- Holds a pan drive's worm in mesh with its wheel, and carries the motor's plate.
- Datum: wheel axis (z, up) at the wheel's mid-plane. The worm lies along x at y 40.3.
- Wheel: 65.8 across, 12 wide.
- Worm: thread 20.5 across; a 608 bearing (22 x 7) at each end, outer faces at x ±24; end float is taken up by a 0.3 mm shim.
- Deck below: flat at z -15, M4 threads at (-31, 24), (31, 24) and (31, 35). On it stand a boss of radius 28, up to z -7.5, and side walls that end at y 19.
- Motor plate: bears on the face at x -24 and closes that bearing; three M3 screws at (y, z) from the worm's axis: (-8, 12), (11, 11), (11, -10.5).
- The mesh must be adjustable at assembly.
- Load at 10 N m peak: 320 N along the worm, 116 N pushing it away from the wheel.
- Greased, inside a sealed body. 50 needed each year.

Both bearings must share one line, so the carrier is a single milled 6061 block with one 22 mm bore, cut from the motor side. The 20.5 mm thread passes through that bore, and the worm goes in from one end complete with its bearings. At the far end a 1.7 mm lip with a 16 mm hole stops the shim and the bearing. The 320 N thrust shears it over π × 22 × 1.7 = 117 mm², under 3 MPa.

An arc of radius 33.8 clears the wheel by 0.9 mm, and a window between the seats lets it reach the worm. The 5 mm foot is cut back to radius 31.5, which leaves 3.5 mm to the boss. Its ears have three 4.8 mm holes for M4 screws, so the block shifts 0.4 mm each way to set the mesh before it is clamped. The upper plate screw nearest the bore still keeps about 2 mm of wall.

CAD program (FreeCAD, mm):

```python
"""Worm carrier."""

import math
import FreeCAD as App
import Part
from FreeCAD import Vector

LEAD_IN = 0.5  # chamfer at seats and shaft ends
PITCH = {2: 0.4, 3: 0.5, 4: 0.7, 5: 0.8, 6: 1}  # metric coarse threads
WORM_BEARING = (8, 22, 7)
MODULE = 1.25
TEETH = 50
WORM_PD = 18
LEAD_ANGLE = math.degrees(math.asin(MODULE / WORM_PD))
WORM_LEAD = math.pi * MODULE / math.cos(math.radians(LEAD_ANGLE))
WHEEL_PD = TEETH * WORM_LEAD / math.pi
CENTRES = (WHEEL_PD + WORM_PD) / 2
CARRIER_HALF, CARRIER_SEAT, CARRIER_LIP, CARRIER_LIP_D = 15, 24, 2, 16
WORM_SHIM = 0.3  # chosen from 0.1 to 0.5 so that the worm has no end float
CARRIER_FOOT, CARRIER_EAR, CARRIER_ARC, CARRIER_FOOT_ARC, CARRIER_HOLE = 5, 4.5, 33.8, 31.5, 4.8
CARRIER_SCREWS = [(-31, 24), (31, 24), (31, 35)]
PLATE_SCREWS = [(-8, 12), (11, 11), (11, -10.5)]  # from the worm's axis
UP = Vector(0, 0, 1)
ALONG = Vector(1, 0, 0)


def polar(x, y, radius, degrees):
    """The point at an angle on a circle around (x, y)."""
    angle = math.radians(degrees)
    return (x + radius * math.cos(angle), y + radius * math.sin(angle))


def prism(start, steps, z, height):
    """Extrudes a closed outline. A step is (end,) for a line, or (middle, end) for an arc."""
    edges = []
    at = Vector(*start, z)
    for step in steps:
        points = [at] + [Vector(*p, z) for p in step]
        curve = Part.Arc(*points) if len(points) == 3 else Part.LineSegment(*points)
        edges.append(curve.toShape())
        at = points[-1]
    return Part.Face(Part.Wire(edges)).extrude(Vector(0, 0, height))


def bore(d, depth, at, way):
    return Part.makeCylinder(d / 2, depth, at, way)


def seat(d, depth, at, way):
    """A bore with a 45 degree lead-in."""
    lead_in = Part.makeCone(d / 2 + LEAD_IN, d / 2, LEAD_IN, at, way)
    return [bore(d, depth, at, way), lead_in]


def tap_drill_depth(m, depth):
    return depth + 1.6 * PITCH[m]


def tapped(m, depth, at, way):
    """A blind thread with its tap drill."""
    return [bore(m, depth, at, way), bore(m - PITCH[m], tap_drill_depth(m, depth), at, way)]


sole = -CARRIER_HALF

end, ear_y = CARRIER_SEAT + CARRIER_LIP, CARRIER_SCREWS[0][1]
back, front = CENTRES + CARRIER_HALF, CENTRES - CARRIER_HALF

# foot with its ears
ear_x, ear_top = CARRIER_SCREWS[2]
low, high = ear_y - CARRIER_EAR, ear_y + CARRIER_EAR
side, shoulder = ear_x + CARRIER_EAR, ear_top + CARRIER_EAR
r = 4.2  # inner corners
toe = math.sqrt(CARRIER_FOOT_ARC**2 - low**2)
foot = prism((toe, low), [
    ((ear_x, low),),
    (polar(ear_x, ear_y, CARRIER_EAR, -45), (side, ear_y)),
    ((side, ear_top),),
    (polar(ear_x, ear_top, CARRIER_EAR, 45), (ear_x, shoulder)),
    ((end + r, shoulder),),
    (polar(end + r, shoulder + r, r, 225), (end, shoulder + r)),
    ((end, back),),
    ((-CARRIER_SEAT, back),),
    ((-CARRIER_SEAT, high + r),),
    (polar(-CARRIER_SEAT - r, high + r, r, -45), (-CARRIER_SEAT - r, high)),
    ((-ear_x, high),),
    (polar(-ear_x, ear_y, CARRIER_EAR, 180), (-ear_x, low)),
    ((-toe, low),),
    ((0, CARRIER_FOOT_ARC), (toe, low)),
], sole, CARRIER_FOOT)

# window for the wheel, between the bearing seats
window_r = 6.3
wx = CARRIER_SEAT - WORM_BEARING[2] - window_r
wy = CARRIER_ARC - window_r
reach = math.hypot(wx, wy)
# angles on the wheel's arc where it meets the front face and the window's corner
first = math.degrees(math.asin(front / CARRIER_ARC))
last = math.degrees(math.atan2(wy, wx) - math.acos((CARRIER_ARC**2 + reach**2 - window_r**2) / (2 * reach * CARRIER_ARC)))
px, py = polar(0, 0, CARRIER_ARC, last)
mx, my = polar(0, 0, CARRIER_ARC, (first + last) / 2)
cx, cy = polar(wx, wy, window_r, (math.degrees(math.atan2(py - wy, px - wx)) + 90) / 2)
heel = math.sqrt(CARRIER_ARC**2 - front**2)
block = prism((heel, front), [
    ((end, front),),
    ((end, back),),
    ((-CARRIER_SEAT, back),),
    ((-CARRIER_SEAT, front),),
    ((-heel, front),),
    ((-mx, my), (-px, py)),
    ((-cx, cy), (-wx, CARRIER_ARC)),
    ((wx, CARRIER_ARC),),
    ((cx, cy), (px, py)),
    ((mx, my), (heel, front)),
], sole + CARRIER_FOOT, 2 * CARRIER_HALF - CARRIER_FOOT)

carrier = foot.fuse(block).removeSplitter()

# oversize, to set the pan mesh
holes = [bore(CARRIER_HOLE, CARRIER_HALF, Vector(x, y, sole), UP) for x, y in CARRIER_SCREWS]

worm = Vector(-CARRIER_SEAT, CENTRES, 0)
holes += seat(WORM_BEARING[1], 2 * CARRIER_SEAT + WORM_SHIM, worm, ALONG)
holes.append(bore(CARRIER_LIP_D, 2 * end, worm, ALONG))
for y, z in PLATE_SCREWS:
    holes += tapped(3, 7, worm + Vector(0, y, z), ALONG)

for hole in holes:
    carrier = carrier.cut(hole)

result = carrier.removeSplitter()
Part.show(result)
```
